Design the visible front and sides of a wall charger, the face a visitor sees beside the door. It takes the blows (IK10), sun and rain; the room behind seals itself. 20,000 a year.

Datum: x from the centreline, y up from the box's lower rear edge, z from the wall. The front lies at z 73, the sides at x ±105.5, the rear edges at z 34. Both ends rise 31 mm over the 73 mm depth, from y 3 and y 304 at the wall. End caps are held there by 2.9 mm tapping screws along y, at x ±100.6, z 52. Guides on the housing reach x ±102.8. A warm panel behind ends at z 70.1 and should lose its heat through this part.

A radio aerial sits behind (−65, 215) and needs a clear 16 × 64 mm. A light guide, 2.7 × 23.6 mm, comes through at (−48.5, 54). A 1 mm decorative strip from x −77, 33 mm wide below y 141 and 24 mm above y 150, lies over both. If the part conducts, it needs an M4 earth point near (98.6, 54, 40).

The section is the same from end to end, so an extrusion in 6063-T6 suits it: sawn to the rake, milled, tapped and anodised. Aluminium spreads the panel's heat and takes a knock.

The wall is 2.4 mm, which leaves 0.5 mm to the warm panel and 0.3 mm to each guide. The screw ports are part of the profile: 2.4 mm bores that the tapping screws cut into, each open along a 1.3 mm slot so that the die needs no core for a closed hole.

The strip lies in a recess 1.25 mm deep, its own thickness plus adhesive; 1.15 mm of metal stays behind it. Metal blocks radio, so a 16 × 64 mm window is milled through, and a 5 × 26 mm one for the light.

A 4.8 mm thick rib inside the right flank gives the M4 earth screw nearly seven threads. Anodising insulates, so thread and seat are masked.

The model, in CadQuery:

```python
"""Front cover."""

import cadquery as cq

PILOT = 2.4
WIDTH, HEIGHT, DEPTH, RAKE, CORNER = 211, 338, 73, 31, 14  # both ends rise by RAKE from wall to front
SLOPE, BACK_TOP = RAKE / DEPTH, HEIGHT - RAKE
SEAM = 34
WALL = 3
SKIN = 2.4
PORT_X = 100.6
PORT_Z = 52
STRIP_LEFT, STRIP_NARROW, STRIP_WIDE, STRIP_STEP, STRIP_T, STRIP_PLAY = -77, 24, 33, 141, 1, 0.2
RECESS = STRIP_T + 0.25  # room for an elastic acrylic adhesive
LIGHT_AT, LIGHT_W, LIGHT_H = (-48.5, 54), 3, 24
AERIAL_AT, AERIAL_W, AERIAL_H = (-65, 215), 16, 64  # radio window under the strip
EARTH_X = 98.6
EARTH_Y = 54
EARTH_Z = 40
EARTH_RIB_W = 9
EARTH_RIB_T = 4.8


def bar(width, height, corner, x=0, z=0):
    """Rounded bar along the whole height of the cover, centred on x and z."""
    return cq.Workplane("XZ").center(x, z).rect(width, height).extrude(-HEIGHT).edges("|Y").fillet(corner)


def raked(y0, y1):
    """The layer in front of the seam between two raked planes that leave the wall at y0 and y1."""
    top = 2 * DEPTH
    points = [(y + z * SLOPE, z) for y, z in ((y0, SEAM), (y1, SEAM), (y1, top), (y0, top))]
    return cq.Workplane("YZ").polyline(points).close().extrude(WIDTH, both=True)


def strip_recess(play, y0, y1):
    left, narrow, wide = STRIP_LEFT - play, STRIP_LEFT + STRIP_NARROW + play, STRIP_LEFT + STRIP_WIDE + play
    return (
        cq.Workplane("XY", origin=(0, 0, DEPTH))
        .polyline([(left, y0), (wide, y0), (wide, STRIP_STEP), (narrow, STRIP_STEP + wide - narrow), (narrow, y1), (left, y1)])
        .close()
        .extrude(-RECESS)
        .edges("|Z")
        .filter(lambda e: y0 + 1 < e.Center().y < y1 - 1)
        .fillet(6)
    )


cover = bar(WIDTH, 2 * DEPTH, CORNER).cut(bar(WIDTH - 2 * SKIN, 2 * (DEPTH - SKIN), CORNER - SKIN))

# open screw ports
for x in (-PORT_X, PORT_X):
    cover = cover.union(bar(6.4, 6.4, 1, x, PORT_Z))
ports = cq.Workplane("XZ", origin=(0, 0, PORT_Z))
cover = cover.cut(ports.pushPoints([(-PORT_X, 0), (PORT_X, 0)]).circle(PILOT / 2).extrude(-HEIGHT))
cover = cover.cut(ports.rect(2 * PORT_X, 1.3).extrude(-HEIGHT))

# rib for the earth screw
rib_x = WIDTH / 2 - SKIN - EARTH_RIB_W
cover = cover.union(
    bar(EARTH_RIB_W + 1, EARTH_RIB_T, 0.5, rib_x + (EARTH_RIB_W + 1) / 2, EARTH_Z + EARTH_RIB_T / 2)
)

cover = cover.intersect(raked(WALL, BACK_TOP - WALL))
cover = cover.cut(strip_recess(STRIP_PLAY, 0, HEIGHT))

front = cq.Workplane("XY", origin=(0, 0, DEPTH))
cover = cover.cut(front.pushPoints([AERIAL_AT]).slot2D(AERIAL_H, AERIAL_W, 90).extrude(-SKIN))
cover = cover.cut(front.pushPoints([LIGHT_AT]).slot2D(LIGHT_H + 2, LIGHT_W + 2, 90).extrude(-SKIN))

cover = cover.cut(
    cq.Workplane("XY", origin=(EARTH_X, EARTH_Y, EARTH_Z)).circle(4 / 2).extrude(EARTH_RIB_T)
)  # M4

result = cover
```
